- Spans two parallel beams on top of a lifting carriage and carries a gearmotor's torque bracket above and two cable brackets below.
- Datum: the middle between the beams. y runs across them, x along them.
- Beams: 63.5 mm wide, centred at y ±316.25, tops level, M6 threads at x ±34.
- Torque bracket: foot on top, M6 screws at x ±34, y ±55, put in from above.
- Cable brackets: underneath, M6 screws at x ±12, y ±158, put in from below.
- Load: 112 N m about the x axis when the gearmotor's clutch slips.
- One carriage has two, and only one carries a gearmotor. They should be interchangeable.
- 80 a year.

Screws arrive from both faces, and nuts would be awkward to hold over an open carriage, so the plate itself has the threads. In 6.35 mm an M6 has six turns. The ends have plain 7.5 mm holes, which allow for the welded beams' spacing.

The clutch torque gives 112 / 0.6325 = 177 N at each beam. The plate is 100 mm wide with five 48 mm holes down its middle, which take out 0.45 kg. The worst section is the hole at y = 105: 177 N × 0.211 m = 37 N m on 350 mm³, or 107 MPa. S235 stands that with a factor of about two, so a stronger steel gains nothing.

The plate is 670 mm long and rests on most of each beam's width. It is laser cut and tapped. Every plate gets the gearmotor's threads, since four spare holes cost less than a second part number.

The part in FreeCAD (millimetres):

```python
"""Bridge plate."""

import FreeCAD as App
import Part
from FreeCAD import Vector

SIDES = (-1, 1)
INCH = 25.4
T6 = 6.35
EDGE_BREAK = 0.4  # on the open cut edges of pieces that are too large for the tumbler


def holes(points, d, depth):
    """Like holes."""
    return [Part.makeCylinder(d / 2, depth, at) for at in points]


def grid(xs, ys, zs):
    return [Vector(x, y, z) for x in xs for y in ys for z in zs]


def both(*sizes, about=0):
    return sorted(about + side * size for size in sizes for side in SIDES)


def row(count, pitch, about=0):
    return [about + (k - (count - 1) / 2) * pitch for k in range(count)]


CAR_HALF_W = 348
CARRIAGE_BEAM_W = 2.5 * INCH
BRIDGE_W = 100
BRIDGE_L = 670
BRIDGE_XS = both(34)
BEAM_Y = CAR_HALF_W - CARRIAGE_BEAM_W / 2
BAND_BRACKET_Y = 158
BRIDGE_MOTOR_TAPS = holes(grid(BRIDGE_XS, both(55), [0]), 6, T6)
BRIDGE_BAND_TAPS = holes(grid(both(12), both(BAND_BRACKET_Y), [0]), 6, T6)
BRIDGE_WINDOWS = holes(grid([0], row(5, 105), [0]), 48, T6)
BRIDGE_PLATE_HOLES = BRIDGE_MOTOR_TAPS + BRIDGE_BAND_TAPS + holes(grid(BRIDGE_XS, both(BEAM_Y), [0]), 7.5, T6)


def upright(edge):
    """Whether an edge runs through the thickness of the plate."""
    return abs(edge.Length - T6) < 0.001


def bridge_plate_blank():
    blank = Part.makeBox(BRIDGE_W, BRIDGE_L, T6, Vector(-BRIDGE_W / 2, -BRIDGE_L / 2, 0))
    blank = blank.makeFillet(5, [edge for edge in blank.Edges if upright(edge)])
    return blank.cut(BRIDGE_WINDOWS)


piece = bridge_plate_blank()
piece = piece.makeChamfer(EDGE_BREAK, [edge for edge in piece.Edges if not upright(edge)])
piece = piece.cut(BRIDGE_PLATE_HOLES)

result = piece
Part.show(result)
```
